This is the cutting edge of a 70 mm wide bucket that digs dry and damp sand, on a 1:14 robot excavator. It will scrape all day and sometimes hit the box's wall.

Datum: the front edge of the bucket's floor, on its outer face; x runs forward.

- Floor: weldable steel, 1.5 mm thick and 67 mm wide between the side plates.
- A wear plate on the same outer face begins 13 mm behind the edge.
- The cutting points must lie 13 mm ahead of the edge, where the bucket's cylinder gives up to 46 N. All of it may fall on one point. A knock can triple it.
- The inner face must let sand slide in and out without a step that catches it.
- It must stay on for the bucket's life.
- Quantity: ten a year.

It lies under the floor, so sand slides out downward. On the way in the floor's bare edge would catch it with a step of 1.5 mm, so the weld along that edge fills the step: a fillet 1.5 mm high across the whole width, dressed to a slope over the 2 mm of plate between the floor and the teeth. Sand on the plate climbs it at 37° and meets no upright face there. Between the teeth the plate's own front edge stays upright, 3 mm high, and pushes into the sand below the inner face. The lip laps the floor by 8 mm for welding and ends 5 mm short of the wear plate. Weldable mild steel, 3 mm thick, is laser-cut with its teeth in one profile.

Five teeth stand at 15 mm pitch across the 67 mm. Each is 11 mm long and narrows from 7 to 4 mm, so the load meets a small front. Their underside is ground at 12° to a 1 mm edge, which enters sand but does not fold.

The weakest section is about 3.5 mm behind a tip, 5.0 mm wide and 1.74 mm thick. With 46 N across one tip, 6 × 46 × 3.5 / (5.0 × 1.74²) = 64 MPa. A tripled knock makes about 190 MPa, below the steel's 235.

The model, in build123d:

```python
"""Bucket lip. Plate under the floor's edge, with five bevelled teeth.

The origin is on the floor's front edge, at the middle of its width. z = 0 is the floor's outer face, and z runs down from it, so the model lies with its underside up.
The land between the floor and the teeth carries the weld, dressed to a slope up to the floor's inner face.
"""

import math
from build123d import *

BUCKET_W = 70
BUCKET_SIDE_T = 1.5
LIP_T, LIP_LAP, LIP_LAND, TEETH, TOOTH_L, TOOTH_ROOT, TOOTH_TIP, TOOTH_BEVEL, TOOTH_EDGE = 3, 8, 2, 5, 11, 7, 4, 12, 1
SHELL_W = BUCKET_W - 2 * BUCKET_SIDE_T


def outline(points, radius=0, plane=Plane.XY):
    """A polygon, its corners rounded only if a radius is given."""
    if sum(a[0] * b[1] - a[1] * b[0] for a, b in zip(points, [*points[1:], points[0]])) < 0:
        points = points[::-1]
    with BuildSketch(plane) as sketch:
        Polygon(*points, align=None)
        if radius:
            fillet(sketch.vertices(), radius)
    return sketch.sketch


tip = LIP_LAND + TOOTH_L
tooth = outline([(LIP_LAND, -TOOTH_ROOT / 2), (tip, -TOOTH_TIP / 2), (tip, TOOTH_TIP / 2), (LIP_LAND, TOOTH_ROOT / 2)])
with BuildPart() as part:
    with BuildSketch():
        with Locations((-LIP_LAP, 0)):
            Rectangle(LIP_LAP + LIP_LAND, SHELL_W, align=(Align.MIN, Align.CENTER))
        with GridLocations(0, (SHELL_W - TOOTH_ROOT) / (TEETH - 1), 1, TEETH):
            add(tooth)
    extrude(amount=LIP_T)
    bevel = [(tip, TOOTH_EDGE), (tip, LIP_T), (tip - (LIP_T - TOOTH_EDGE) / math.tan(math.radians(TOOTH_BEVEL)), LIP_T)]
    extrude(outline(bevel, plane=Plane.XZ), BUCKET_W, both=True, mode=Mode.SUBTRACT)

result = part.part
```
